- Stiffens the pressed back frame of a load-carrying exoskeleton. 200 a year.
- Datum: centre line, and height above the floor.
- The frame is 1.5 mm aluminium, a hat section open to the front. Its wings start 56 mm out and stand 15 mm forward of the spine. The part is bonded to the wings' front with a 0.1 mm film of epoxy.
- The frame is straight up to 1,086, then bowed 15.5 mm back at 1,285 and 7 mm back at 1,480. Its line has corners at 1,125 and, 18 mm back, at 1,285, each rounded to a radius of 700 mm.
- Strap slots to reinforce and keep open: 30 x 5 at (±103, 1,436), falling outward by 20°; 34 x 5 at (±119, 1,059), falling outward by 45°; 21 x 3 at (±73, 1,444), rising outward by 35°.
- Each of the first pair is pulled forward with 160 N at the greatest load, and with 210 N when a step lands hard.
- Keep clear: posts 7.1 mm across at (±74, 950 and 1,000), and bolt washers that reach 51.3 mm out at 958 and 1,011.
- Worn outdoors in rain; every gram is carried.

Bending the frame forward tries to spread the open hat, and the straps pull on thin sheet. One flat piece can answer both: a ladder of 2.5 mm 6061-T6. Its two rails lie on the wings close beside the hat, about 7 mm wide at the waist, where they add section at the edge that is farthest from the spine. Three rungs, 9, 5 and 12 mm high, bridge the hat and tie it shut; the space between them is cut away to save mass. At top and bottom the rails spread out to the strap slots, so the webbing bears on 4 mm of metal and not on 1.5. Square edges would chafe the webbing through under load, so the strap slots and the top rim are rounded by 1 mm on the liner's front. Beside the lower slots the liner's outer edge stays square: the webbing there goes round the frame's own rim, 14 mm farther out, and passes in front of the liner's edge without touching it. The forward pull bends the webbing hardest on the frame's rear, so the frame's designer is asked to round the strap slots and the rim beside them by 1 mm there too, before the two are anodised. Two narrow legs run down to 965, between the bolt washers and the posts. The sheet is laser-cut with all its openings, rounded while flat with a stock cutter whose tip fits the 3 mm slots, and rolled to the frame's bow, so it needs no tool of its own at 200 a year. Anodising keeps the rain off.

The part in CadQuery (millimetres):

```python
"""Frame liner. It lies on the wings, with their windows and slots, and bridges the hat.

+y is forward, and the rear face of the spine's straight part is at y = -120."""

import cadquery as cq

BOND = 0.2  # glue gap
FRAME_Y, FRAME_T, LINER_T = -120, 1.5, 2.5
HAT_DEEP = 15
FRAME_HALF = 160
WING_T = FRAME_T + BOND / 2 + LINER_T  # with the liner and its film of epoxy
SPINE, SPINE_R = [(FRAME_Y, 900), (FRAME_Y, 1125), (-138, 1285), (-127, 1480)], 700
FRAME_EDGE = [(84, 926, 14), (99, 936, 14), (141, 992, 20), (141, 1072, 30), (79, 1138, 25), (80, 1222, 25), (140, 1284, 16),
              (125, 1438, 12), (70, 1459, 8), (44, 1443, 20)]
FRAME_WINDOWS = [[(67, 1434, 9), (98, 1424, 2), (67, 1388, 3)],
                 [(111, 1422, 2), (73, 1373, 3), (107, 1320, 3), (120, 1327, 3)],
                 [(66, 1360, 2), (66, 1237, 4), (108, 1281, 4), (108, 1299, 4)],
                 [(65, 1122, 5), (65, 1053, 6), (107, 1076, 4)],
                 [(69, 1041, 8), (95, 1055, 4), (127, 1030, 6), (127, 985, 3)]]
SLOT_W = 5
FRAME_SLOTS = [(121, 1304, 32, SLOT_W, 90), (103, 1436, 30, SLOT_W, -20), (73, 1444, 21, 3, 35), (119, 1059, 34, SLOT_W, -45)]  # x, z, length, width, angle
LINER_EDGE = [(50, 1043, 8), (57, 965, 3), (64, 965, 3), (72, 1035), (75, 1043), (95, 1053), (112, 1050), (128, 1037, 6), (141, 1050, 6), (66, 1135, 20), (66, 1367, 10),
              (107, 1410), (109, 1419), (120, 1424, 3), (120, 1470)]
LINER_WINDOWS = [[(54, 1052, 12), (59, 1150, 30), (59, 1193, 4)], [(59, 1198, 4), (59, 1340, 30), (52, 1431, 8)]]
EDGE_R = 1  # of the front edges that webbing bends over; the frame's designer is asked for the same on its rear


def both(half):
    """An outline and its mirror image about the second axis."""
    return [p for p in half if p[0]] + [(-p[0], *p[1:]) for p in half[::-1] if p[0]]


def outline(corners):
    sketch = cq.Sketch().polygon([c[:2] for c in corners + corners[:1]])
    for u, v, r in (c for c in corners if len(c) > 2):
        sketch = sketch.reset().vertices(cq.selectors.NearestToPointSelector((u, v, 0))).fillet(r)
    return sketch.reset()


def prism(*outlines):
    """Outlines in x and z, extruded through the whole depth of the frame."""
    return cq.Workplane("XZ").placeSketch(*outlines).extrude(200)


def bowed(behind, before):
    """A slab between two depths, bowed along the spine."""
    spine = cq.Wire.makePolygon([cq.Vector(0, y, z) for y, z in SPINE]).fillet(SPINE_R)
    return (
        cq.Workplane("XY", origin=(0, *SPINE[0]))
        .moveTo(0, (behind + before) / 2)
        .rect(2 * FRAME_HALF, before - behind)
        .sweep(cq.Workplane(obj=spine), transition="transformed")
    )


windows = prism(*[outline(window) for window in FRAME_WINDOWS])
slots = cq.Workplane("XZ")
for x, z, length, width, angle in FRAME_SLOTS:
    slots = slots.moveTo(x, z).slot2D(length, width, angle)
slots = slots.extrude(200)

liner = (
    bowed(HAT_DEEP + WING_T - LINER_T, HAT_DEEP + WING_T)
    .intersect(prism(outline(both(LINER_EDGE))))
    .intersect(prism(outline(both(FRAME_EDGE))))
    .cut(prism(*[outline(both(window)) for window in LINER_WINDOWS]))
    .cut(windows)
    .cut(windows.mirror("YZ"))
    .cut(slots)
    .cut(slots.mirror("YZ"))
)

# One edge is picked at each strap slot and one at the top rim: the fillet runs on along all that are tangent to it
front = FRAME_Y + HAT_DEEP + WING_T
rubbed = [(s * x, front, z) for x, z, *_ in FRAME_SLOTS[1:] for s in (1, -1)] + [(0, front, FRAME_EDGE[-1][1])]
edges = [liner.edges(cq.selectors.NearestToPointSelector(at)).val() for at in rubbed]

result = liner.newObject(edges).fillet(EDGE_R)
```
